A battery pack sits loose in a plastic box inside a prosthetic leg and must not rattle as the wearer walks. Two prongs hold it from the front; this part goes behind it.

- Pack: 28 × 26.5 mm at the back, 42 g, back edges rounded by 2 mm.
- Gap between pack and box wall: 1.4 mm.
- Flat part of the wall, from its centre: ±12 mm across, ±11 mm up.
- It must take up printing tolerance of a few tenths.
- It stays in the box when the pack is changed.
- -10 to 50 °C, dry. 300 a year.

The job is a light, steady push on 42 g, so soft self-adhesive foam is enough.

At 2 mm thick in a 1.4 mm gap it is squeezed by 30%. If the printed box comes out 0.3 mm deeper, the foam is still squeezed by 0.3 mm and the pack stays tight.

An 18 mm square lies wholly on the flat part of the wall, with 2 mm to spare above and below, so it never rides up on the rounded corners. The pack overlaps it on all sides and cannot tip off it. The pack goes straight in from the front and meets the pad square on, so it does not drag at the edges; the 2 mm corner radii just leave no sharp corner to lift and peel. It is cut from sheet.

CAD program (CadQuery, mm):

```python
"""Pack pad."""

import cadquery as cq

PACK_PAD = 18
PACK_PAD_T = 2

result = (
    cq.Workplane("XY")
    .rect(PACK_PAD, PACK_PAD)
    .extrude(PACK_PAD_T)
    .edges("|Z")
    .fillet(2)
)
```
